Background: the contact that switches off a motor's contactor has a fixed side and a sprung side. This part is the fixed side and also clamps its control wire.

Datum: screw axis at the housing's seat; x right, y inward, z up (mm).

1. M3.5 × 0.6 screw tightened to 1.0 N m, wire pull 40 N towards -y.
2. Housing groove, entered from +y: 8.0 wide, 1.0 high, from y -3.7 to 5.6; under it a slot 4.8 wide and 1.3 deep, ending at y -2.25.
3. A contact 2 in diameter is welded on with the centre of its back at x 3.2, y 7.6, z 5.3. It faces right, tilted 10° upwards, and takes 0.2 N.
4. A slider sweeps the space up to x 1.7 above z 5.3, and everything above z 7.5.
5. A moving link lies behind y 10.8.
6. Quantity: 100,000 a year.

The contact needs a rigid seat, up and to the right of the wire clamp. I use 1 mm brass C260, stamped in a progressive die, with an arm 3.2 mm wide. At 0.2 N its flexing is negligible.

The tail runs back from the head, turns right and then bends up, leaning 10° to the left. This sets the contact square to its partner. The arm ends at about z 6.4, roughly 1 mm below the slider's upper bar, and its left face stays 0.3 mm clear of the slider's body at full travel. The rear edge, at y 9.2, clears the link by 1.6 mm.

A collar drawn 0.9 mm down gives the screw 1.9 mm of thread: about 90 MPa in shear at 1.0 N m. The collar also butts against the end of the slot and takes the wire's pull. The head presses into its groove by 0.1 mm, with a saw tooth on each edge.

The model, in OpenSCAD:

```openscad
/*
NC fixed terminal. The brief's datum lies at x 6.5, y 26.2, z 76.5 here; the axes run the same way.
*/

$fn = 96;
eps = 0.01;

AUX_X = [-16.8, -6.5, 6.5, 16.8];  // terminals 98, 97, 95, 96, for 250 V
AUX_Y = 26.2;
AUX_Z = 76.5;
AUX_T = 1;
AUX_SEAT_Y = [22.5, 23.6];
AUX_HEAD_W = 8.1;
AUX_COLLAR = 0.9;
AUX_THREAD = 3.5;
AUX_HEAD_END = 29.6;
TIP_H = 0.7;
LEAF_T = 0.15;
LEAF_Z = [68.3, 70.3];
NC_Y = [32.2, 35.4];
NC_LEG_X = 13.8;
NC_LEAN = 10;
NC_TIP = 11.9;

// The points of a symmetric outline, from those of its right half.
function both_sides(half) =
    concat(half, [for (i = [len(half) - 1 : -1 : 0]) [-half[i][0], half[i][1]]]);

// The (x, z) of a point, across and up, of a strip that leans to the left from its root.
function leaning(root, lean, across, up) = [
    root[0] + across * cos(lean) - up * sin(lean),
    root[1] + across * sin(lean) + up * cos(lean)
];

function on_nc_leaf(across, up) =
    leaning([NC_LEG_X - (AUX_T + LEAF_T) / 2, LEAF_Z[1]], NC_LEAN, across, up);

// A saw tooth in a terminal's edge, which lets it in from the rear and bites against its return.
function barb(half, y) = [[half, y], [half - 0.4, y], [half, y + 2]];

// The outline of an auxiliary terminal's head; it ends 2.2 mm short of the groove's rear end,
// which leaves 6 mm of creepage to the next terminal's head.
module aux_head(x) {
    half = AUX_HEAD_W / 2;
    translate([x, 0])
        polygon(both_sides(concat(
            [[half - 0.6, AUX_SEAT_Y[0] - 0.2], [half, AUX_SEAT_Y[0] + 0.4]],
            barb(half, 26.8),
            [[half, AUX_HEAD_END]]
        )));
}

// The edge view of strip t thick, that runs to the right and bends up into a leg that leans to the left.
module bent_strip(path, t, radius, lean) {
    start = path[0];
    corner = path[1];
    top = path[2];
    mid_radius = radius + t / 2;
    centre = [corner[0] - mid_radius * tan((90 + lean) / 2), corner[1] + mid_radius];
    across = t / 2 * [cos(lean), sin(lean)];
    steps = ceil($fn * (90 + lean) / 360);

    function on_bend(r, angle) = centre + r * [cos(angle), sin(angle)];

    polygon(concat(
        [[start[0], start[1] - t / 2]],
        [for (i = [0 : steps]) on_bend(radius + t, -90 + (90 + lean) * i / steps)],
        [top + across, top - across],
        [for (i = [steps : -1 : 0]) on_bend(radius, -90 + (90 + lean) * i / steps)],
        [[start[0], start[1] + t / 2]]
    ));
}

TAIL_Z = AUX_Z + AUX_T / 2;
NC_BACK = -(LEAF_T + AUX_T) / 2 - 2 * TIP_H;
NC_TOP = on_nc_leaf(NC_BACK, NC_TIP + 1.2);
NC_FIXED_TAIL = [
    [4, 7.5],
    [[7, TAIL_Z], [NC_TOP[0] + (NC_TOP[1] - TAIL_Z) * tan(NC_LEAN), TAIL_Z], NC_TOP],
    NC_Y
];
x = AUX_X[2];
xs = NC_FIXED_TAIL[0];
path = NC_FIXED_TAIL[1];
ys = NC_FIXED_TAIL[2];

module head() {
    translate([0, 0, AUX_Z])
        linear_extrude(AUX_T)
            aux_head(x);
}

module tail() {
    translate([xs[0], AUX_HEAD_END - eps, AUX_Z])
        cube([xs[1] - xs[0], ys[1] - AUX_HEAD_END + eps, AUX_T]);
}

module leg() {
    translate([0, ys[1], 0])
        rotate([90, 0, 0])
            linear_extrude(ys[1] - ys[0])
                bent_strip(path, AUX_T, AUX_T, NC_LEAN);
}

// a collar drawn down from the underside, and tapped
module collar() {
    translate([x, AUX_Y, AUX_Z - AUX_COLLAR])
        cylinder(d = AUX_THREAD + AUX_T, h = AUX_COLLAR + eps);
}

module thread() {
    translate([x, AUX_Y, AUX_Z])
        cylinder(d = AUX_THREAD, h = 4 * AUX_T, center = true);
}

difference() {
    union() {
        head();
        tail();
        leg();
        collar();
    }
    thread();
}
```
